- Purpose: fastens a removable carousel to its spindle, by hand and without tools, often with gloves on.
- Datum: the top of the carousel's hollow post, 12 mm across with a 6.6 mm bore.
- The spindle's M6 thread, 12 deep, begins 46 mm below the datum.
- A pin on the spindle clocks the carousel. If it is set on wrongly, it rides 6.5 mm too high, and the screw must then find no thread.
- A cover with a 17.9 mm hole lifts off over the screw while it is tight.
- Load: 50 N on the carousel's rim, 91 mm out, levers on a seat 19 mm across and pulls the screw with 50 × 81.5 / 9.5 = 430 N.
- Urine, serum and wiping with disinfectant.
- Volume: 400 a year.

The clocking rule sets the length. The thread begins 46 mm down and the screw reaches 52, so it engages by 6 mm. With the carousel 6.5 mm too high, the tip ends 0.5 mm short of the thread and can't catch.

Spills and disinfectant call for stainless steel, and 303 turns well. Shank, thread and knurl are made first, then the crown of the head.

Only the last 13 mm carry thread; the rest is a plain 6 mm shank with 0.3 mm a side in the post. The 430 N pull gives about 21 MPa in an M6 thread. A 0.7 mm chamfer at the tip helps it find the hole 46 mm out of sight.

The head is 17 mm across, the most that passes the cover's hole with some play, and 15 mm high, so gloved fingers get hold of it. It narrows to 13 mm where it bears on the post.

The model, in CadQuery:

```python
"""Lock screw. A knurled thumb screw, M6; the origin is under its head."""

import cadquery as cq

DISC_Z = 154
DISC_T = 4
TUBE_DROP = 25
POST_TOP = 188
STAND_Z = DISC_Z + DISC_T - TUBE_DROP - 1
SPIGOT_H = 9
KNOB_Z = STAND_Z + 1
LOCK_GRIP = 6
THUMB_D = 17
THUMB_H = 15
LOCK_L = POST_TOP - KNOB_Z - SPIGOT_H + LOCK_GRIP


def lock_screw_profile():
    r = THUMB_D / 2
    return [(0, -LOCK_L), (2.3, -LOCK_L), (3, 0.7 - LOCK_L), (3, 0), (r - 2, 0), (r, 2), (r, THUMB_H - 1.5), (r - 1.5, THUMB_H), (0, THUMB_H)]


result = (
    cq.Workplane("XZ")
    .polyline(lock_screw_profile())
    .close()
    .revolve(360, (0, 0, 0), (0, 1, 0))
)
```
